The collar joins a cookie press's dough barrel to its head and closes the ratchet in. Datum: the seam with the head and the rod's axis; x runs toward the grip.

- Barrel: 50 mm outside, its end 7 mm in front of the seam. Three ribs at 120°, 13 × 3.8 × 1.2 mm with 30° flanks, slanted to a 9 mm lead, centred 14 mm in front. It must lock by a short twist and hold 471 N forward.
- Head: 57.6 mm round, four 6.4 mm sockets, 1.5 mm deep with their floors 13 mm behind the seam, on a 21 (along x) × 37.4 mm grid, for 2.9 × 13 mm screws from behind through a 2.2 mm floor.
- Rod: 9 mm square channel of 1 mm strip, open toward the grip, teeth 1.8 mm deep on both edges. The pawl pushes it away from the grip with up to 300 N, 6 to 12 mm behind the seam.
- To be kept in behind the seam: a 5.8 mm pivot pin (x 19.5, 8.5 mm behind), the catch, a 1.8 mm plate that slides 0.1 mm behind, and its 4.5 mm spring, x 13 to 23, axis 1 mm behind.
- Button: its inner face, at x −23.2, must stop after 3 mm.
- Grip: its root, part of the head, is 30.4 mm wide and reaches x 34.5 at the seam. The 23 mm wide trigger must come to rest on the collar there, with its flat at x 28 to 36.
- Yearly need: 200,000.

One ABS moulding does both jobs: a threaded socket in front and a 3 mm floor behind. The floor keeps most stray dough out of the ratchet.

The barrel's ribs enter three 35° notches and turn 60° behind lugs that overlap them by about 0.9 mm. The tracks behind the lugs run out through the floor, so core blades can form them in a straight pull. Lobes outside give grip.

Four bosses on the floor take the screws; each carries 471 / 4 = 118 N over nearly 11 mm of reach, and no screw head faces the dough.

The rod's slot leaves 0.2 mm at its smooth faces and 0.6 mm beside the teeth, so the teeth cannot hook. Behind it an 8 mm high shoe backs the rod against the pawl; the far end of the same rib stops the button. Two fingers close the pivot pin's seats, and a post with a ramp compresses the catch spring as the collar goes on.

CAD program (FreeCAD, mm):

```python
"""Collar."""

import FreeCAD as App
import Part
from FreeCAD import Vector
from math import acos, atan2, cos, radians, sin, sqrt, tan

WALL, DRAFT, PLAY = 2.2, 0.6, 0.2
BARREL_R = 25
RIB_W = 3.8
RIB_IN = 7
FLANK = 30
STARTS, LEAD, NOTCH_ARC, NOTCH_AT = 3, 9, 35, 10
TWIST, TRACK_ARC = 180 / STARTS, 80  # from a notch to tight, and the collar's track beyond the notch
RIB_AT = NOTCH_AT + TWIST
LUG_R = BARREL_R + PLAY
LOBES, HOLLOW_R = 8, 26
COLLAR_R, COLLAR_ROOT, COLLAR_L, COLLAR_BLEND, COLLAR_BORE = 32.5, 29.3, 18.5, 6, 27.3
HEAD_R = 28.8
GRIP_W = 30.4
GRIP_ROOT = 34.5
RAMP_X, PAD_W, PAD_L, PAD_FRONT_X, PAD_X = 30.3, 15, 15.5, 32, 35.5
WEB = 1.6
SEAT_IN = 12.6
SEAT_T = 2.4
FLOOR_T, RIM_T, RIM_R, BRIDGE_T, SHOE_H = 3, 7, 23, 5, 8  # the barrel seats on the rim, which hangs on a bridge behind each notch
SCREW_GRID = (21, 37.4)
BOSS_R = 3.2
BOSS_L = 13
BOSS_RIB_H = 7
PILOT_D = 2.35
ROD_W, ROD_T, ROD_BEND = 9, 1, 1.5
TOOTH_H = 1.8
ROOT_X = ROD_W / 2 - TOOTH_H
CATCH_T = 1.8
CATCH_Y = 0.1
CATCH_BACK = 13
COIL_D = 4.5
COIL_L = 10
COIL_Y = CATCH_Y + CATCH_T / 2
SHOULDER_X = -25.4
PRESS = 3
PIVOT = Vector(19.5, 8.5, 0)
PIVOT_D = 6

O = Vector(0, 0, 0)
X = Vector(1, 0, 0)
Y = Vector(0, 1, 0)
Z = Vector(0, 0, 1)


def polygon(points):
    """Closed wire through these points."""
    return Part.makePolygon(points + points[:1])


def upright(points):
    """Closed wire in the XZ plane."""
    return polygon([Vector(x, 0, z) for x, z in points])


def rounded(x, y, z, length, width, radius):
    """Rectangle with round corners, centred on x, y."""
    a, b = length / 2 - radius, width / 2 - radius
    arcs = []
    for k, (dx, dy) in enumerate(((a, b), (-a, b), (-a, -b), (a, -b))):
        arcs.append(Part.makeCircle(radius, Vector(x + dx, y + dy, z), Z, 90 * k, 90 * k + 90))
    edges = []
    for arc, after in zip(arcs, arcs[1:] + arcs[:1]):
        edges += [arc, Part.makeLine(arc.valueAt(arc.LastParameter), after.valueAt(after.FirstParameter))]
    return Part.Wire(edges)


def block(x, y, length, width, height):
    """A block on the floor, centred on x, y, with draft."""
    sections = []
    for z in (0, height):
        a = length / 2 - z * tan(radians(DRAFT))
        b = width / 2 - z * tan(radians(DRAFT))
        sections.append(polygon([
            Vector(x - a, y - b, z),
            Vector(x + a, y - b, z),
            Vector(x + a, y + b, z),
            Vector(x - a, y + b, z),
        ]))
    return Part.makeLoft(sections, True, True)


def lobed(outer, root, inset, z):
    """Outline of the collar: round hollows between eight lobes."""
    fillet = 2
    hub, reach = root + HOLLOW_R, outer - fillet
    angle = acos((hub**2 + reach**2 - (HOLLOW_R + fillet) ** 2) / (2 * hub * reach))
    out = Vector(cos(angle), sin(angle), 0)
    centre = out * reach
    away = (centre - Vector(hub, 0, 0)).normalize()
    flank_end = centre - away * (fillet - inset)
    middle = centre + (out - away).normalize() * (fillet - inset)
    tip = out * (outer - inset)
    crest = radians(180 / LOBES)
    side = [flank_end, middle, tip]
    lobe = [Vector(p.x, -p.y, 0) for p in reversed(side)]
    lobe += [Vector(root - inset, 0, 0)] + side
    lobe += [Vector(cos(crest), sin(crest), 0) * (outer - inset)]
    points = []
    for k in range(LOBES):
        turn = App.Rotation(Z, k * 360 / LOBES)
        points += [turn.multVec(p) + Vector(0, 0, z) for p in lobe]
    n = len(points)
    return Part.Wire([
        Part.Arc(points[i], points[i + 1], points[(i + 2) % n]).toShape() for i in range(0, n, 2)
    ])


def head_gap(inset, z):
    """Outline of the room for the head."""
    normal = Vector(10, 8.5, 0).normalize()
    x, y = 28.5 - inset, 13 - inset * tan(atan2(8.5, 10) / 2)
    end_x, end_y = 20 - inset * normal.x, 23 - inset * normal.y
    return polygon([
        Vector(x, y, z),
        Vector(x, -y, z),
        Vector(end_x, -end_y, z),
        Vector(40, -end_y, z),
        Vector(40, end_y, z),
        Vector(end_x, end_y, z),
    ])


def flank(r):
    """Half the width of a barrel's rib at this radius."""
    return RIB_W / 2 - (r - BARREL_R) * tan(radians(FLANK))


def thread(section, rib_z, start, arc):
    """A length of thread; the section and the start are measured from the middle of a barrel's rib."""
    path = Part.makeHelix(LEAD, LEAD * arc / 360, LUG_R)
    piece = Part.Wire(path).makePipeShell([upright(section)], True, True)
    return piece.rotated(O, Z, RIB_AT + start).translated(Vector(0, 0, rib_z + LEAD * start / 360))


def ramp_pocket():  # keeps the collar's wall even
    sections = []
    for z, depth, width in ((-10, 1.2, 22), (0, 3.2, 24)):
        sections.append(rounded(HEAD_R + 0.45 * depth, 0, z, depth, width, 0.5))
    return Part.makeLoft(sections, True)


def sector(inner, outer, start, arc, z, height):
    """A piece of a ring, with draft."""
    lean = abs(height) * tan(radians(DRAFT))
    section = upright([(inner, z), (outer, z), (outer - lean, z + height), (inner + lean, z + height)])
    ring = Part.Face(section).revolve(O, Z, 360)
    ring = ring.rotated(O, Z, start + 180)  # the seam lies opposite the piece
    corners = [
        Vector(2 * outer * cos(radians(a)), 2 * outer * sin(radians(a)), z) for a in (start, start + arc)
    ]
    # leaning along its middle drafts both sides of the wedge
    shift, middle = lean / sin(radians(arc / 2)), radians(start + arc / 2)
    wedge = Part.Face(polygon([Vector(0, 0, z)] + corners)).extrude(
        Vector(shift * cos(middle), shift * sin(middle), height)
    )
    return ring.common(wedge)


def each_start(piece):
    """The piece, once for every start of the thread."""
    return piece.multiFuse([piece.rotated(O, Z, k * 360 / STARTS) for k in range(1, STARTS)])


def tracks():
    """Behind the collar's lugs the barrel's ribs turn in these; they run out through the floor."""
    track = sector(BARREL_R, COLLAR_BORE, NOTCH_AT + NOTCH_ARC / 2 - 1, TRACK_ARC, 0, -COLLAR_L)
    section = [(RIM_R, -flank(RIM_R)), (HEAD_R, -flank(HEAD_R)), (HEAD_R, -8), (RIM_R, -8)]
    return each_start(track.cut(thread(section, -RIM_T - RIB_IN, -TWIST, 100)))


def rod_guide():
    """A slot round the rod's smooth faces. Its tongue runs in the channel, and the teeth touch nothing."""
    back, width, gap = -ROD_W / 2 - PLAY, ROD_W + 2 * PLAY, ROD_T + 2 * PLAY
    corner = ROD_BEND + ROD_T + PLAY

    def bent(x, w, radius):
        piece = Part.makeBox(ROOT_X - x, w, FLOOR_T, Vector(x, -w / 2, -FLOOR_T))
        edges = [e for e in piece.Edges if e.BoundBox.XMax < x + 0.01 and e.BoundBox.ZLength > FLOOR_T / 2]
        return piece.makeFillet(radius, edges)

    slot = bent(back, width, corner)
    tongue = bent(back + gap, width - 2 * gap, corner - gap)
    ends = []
    for y in (-(ROD_W - ROD_T) / 2, (ROD_W - ROD_T) / 2):
        end = rounded(ROOT_X + TOOTH_H / 2 + PLAY, y, -FLOOR_T, TOOTH_H + 1.6, ROD_T + 1.2, 0.4)
        ends.append(Part.Face(end).extrude(Vector(0, 0, FLOOR_T)))
    return slot.cut(tongue).multiFuse(ends)


def floor_fittings():
    """What stands on the back of the collar's floor."""
    lean = tan(radians(DRAFT))
    blocks = []
    for side in (-1, 1):
        # fingers that trap the pivot pin
        y = side * (2 * SEAT_IN + SEAT_T) / 2
        blocks.append(block(PIVOT.x, y, PIVOT_D - 2 * PLAY, SEAT_T, PIVOT.y - PIVOT_D / 2))
        # a rib through each pair of bosses
        blocks.append(block(0, side * SCREW_GRID[1] / 2, 2 * BARREL_R, WALL, BOSS_RIB_H))
    inside = Part.makeCone(BARREL_R - PLAY, BARREL_R - PLAY - BOSS_L * lean, BOSS_L)
    fittings = blocks[0].multiFuse(blocks[1:]).common(inside)

    # screw bosses
    bosses, pilots = [], []
    for x in (-SCREW_GRID[0] / 2, SCREW_GRID[0] / 2):
        for y in (-SCREW_GRID[1] / 2, SCREW_GRID[1] / 2):
            bosses.append(Part.makeCone(BOSS_R, BOSS_R - BOSS_L * lean, BOSS_L, Vector(x, y, 0)))
            pilots.append(
                Part.makeCone(PILOT_D / 2, PILOT_D / 2 - BOSS_L * lean, BOSS_L, Vector(x, y, BOSS_L), -Z)
            )
    fittings = fittings.multiFuse(bosses)
    for pilot in pilots:
        fittings = fittings.cut(pilot)

    # one end stops the button, the other backs the rod opposite the pawl
    stop, back = SHOULDER_X + WALL + PRESS, -ROD_W / 2 - PLAY
    end, web = (ROD_W - 1) / 2, WEB / 2
    left, right, draw = stop + 2, back - 2, SHOE_H * lean
    shoe = block((stop + back) / 2, 0, back - stop, 2 * end, SHOE_H)
    # the hollow beside the web widens upwards, round its inner corners
    across = Part.Face(polygon([
        Vector(left, web, 0),
        Vector(right, web, 0),
        Vector(right + draw, web, SHOE_H),
        Vector(left - draw, web, SHOE_H),
    ])).extrude(Vector(0, end, 0))
    along = Part.Face(polygon([
        Vector(left, web, 0),
        Vector(left, web - draw, SHOE_H),
        Vector(left, web + end, SHOE_H),
        Vector(left, web + end, 0),
    ])).extrude(Vector(right - left, 0, 0))
    corners = []
    for x, turn in ((left, 180), (right, 270)):
        foot = Vector(x, web, 0)
        corners.append(Part.makeCone(0, draw, SHOE_H, foot, Z, 90).rotated(foot, Z, turn))
    hollow = across.multiFuse([along] + corners)
    shoe = shoe.cut(hollow).cut(hollow.mirror(O, Y))
    fittings = fittings.fuse(shoe)

    # seat of the catch spring; its ramp loads it as the collar goes on
    x, top = CATCH_BACK + COIL_L, 6.5
    seat = block(x + 3.2 / 2, 0, 3.2, 6, top)
    ramp = Part.Face(upright([
        (x, top - 3.5),
        (x + (top - 3.5) * lean, top - 3.5),
        (x + top * lean + 2.2, top),
        (x, top),
    ])).extrude(Vector(0, 12, 0)).translated(Vector(0, -6, 0))
    return fittings.fuse(seat.cut(ramp))


def front(reach, half, hollow, corner, z):
    """Section of the head: a hollow front between round corners."""
    radius = (half**2 + hollow**2) / (2 * hollow)
    hub = Vector(reach - hollow + radius, 0, z)
    centre = Vector(hub.x - sqrt((radius + corner) ** 2 - (half - corner) ** 2), half - corner, z)
    toward = (hub - centre).normalize()
    a = Vector(centre.x, half, z)
    b = centre + (Y + toward).normalize() * corner
    c = centre + toward * corner
    a2, b2, c2 = [Vector(p.x, -p.y, z) for p in (a, b, c)]
    back, back2 = Vector(20, half, z), Vector(20, -half, z)
    return Part.Wire([
        Part.makeLine(a, back),
        Part.makeLine(back, back2),
        Part.makeLine(back2, a2),
        Part.Arc(a2, b2, c2).toShape(),
        Part.Arc(c2, Vector(reach - hollow, 0, z), c).toShape(),
        Part.Arc(c, b, a).toShape(),
    ])


halves = []
for height in (COLLAR_BLEND, COLLAR_BLEND - COLLAR_L):
    inset = abs(height) * tan(radians(1))
    levels = ((0, -COLLAR_BLEND), (inset, height - COLLAR_BLEND))
    body = Part.makeLoft([lobed(COLLAR_R, COLLAR_ROOT, d, z) for d, z in levels], True, True)
    gap = Part.makeLoft([head_gap(d, z) for d, z in levels], True, True)
    halves.append(body.cut(gap))
collar = halves[0].fuse(halves[1])
collar = collar.makeFillet(0.5, [e for e in collar.Edges if e.BoundBox.ZMax < 0.01 - COLLAR_L])

# the lobes run out into the head
start, end = Vector(HEAD_R + 0.2, 0, 0), Vector(COLLAR_R + 0.2, 0, -COLLAR_BLEND)
chord = end - start
sagitta = 7 - sqrt(7**2 - (chord.Length / 2) ** 2)
middle = (start + end) * 0.5 + Vector(-chord.z, 0, chord.x).normalize() * sagitta
rim = Vector(COLLAR_R + 0.2, 0, 0)
blend = Part.Face(Part.Wire([
    Part.Arc(start, middle, end).toShape(),
    Part.makeLine(end, rim),
    Part.makeLine(rim, start),
])).revolve(O, Z, 360)
collar = collar.cut(blend)

# ramp up to the grip; the back of its pad is the trigger's stop
ramp = (-COLLAR_L, RAMP_X, GRIP_W / 2 - 0.3), (0, GRIP_ROOT, GRIP_W / 2)
pad = (-PAD_L, PAD_FRONT_X, PAD_W / 2 - 0.2), (0, PAD_X, PAD_W / 2)
for ends, hollow, corner in ((ramp, 0.8, 2.5), (pad, 0.4, 0.8)):
    sections = [front(reach, half, hollow, corner, z) for z, reach, half in ends]
    collar = collar.fuse(Part.makeLoft(sections, True))
collar = collar.cut(ramp_pocket())

# bore, seat of the barrel, floor
bore = Part.Face(upright([
    (0, -COLLAR_L),
    (LUG_R + 0.15, -COLLAR_L),
    (LUG_R, -RIM_T),
    (RIM_R, -RIM_T),
    (RIM_R - 4, -FLOOR_T),
    (0, -FLOOR_T),
])).revolve(O, Z, 360)
collar = collar.cut(bore)

# notches let the ribs in
notch = sector(BARREL_R - 0.1, COLLAR_BORE, NOTCH_AT - NOTCH_ARC / 2, NOTCH_ARC, -COLLAR_L, COLLAR_L - BRIDGE_T)
collar = collar.cut(each_start(notch))
collar = collar.cut(tracks())
collar = collar.cut(rod_guide())
collar = collar.fuse(floor_fittings())

# trough for the catch spring
trough = Part.makeCylinder(COIL_D / 2 + PLAY, COIL_L + 1, Vector(CATCH_BACK - 1, 0, COIL_Y), X)
collar = collar.cut(trough)

result = collar.removeSplitter()
Part.show(result)
```
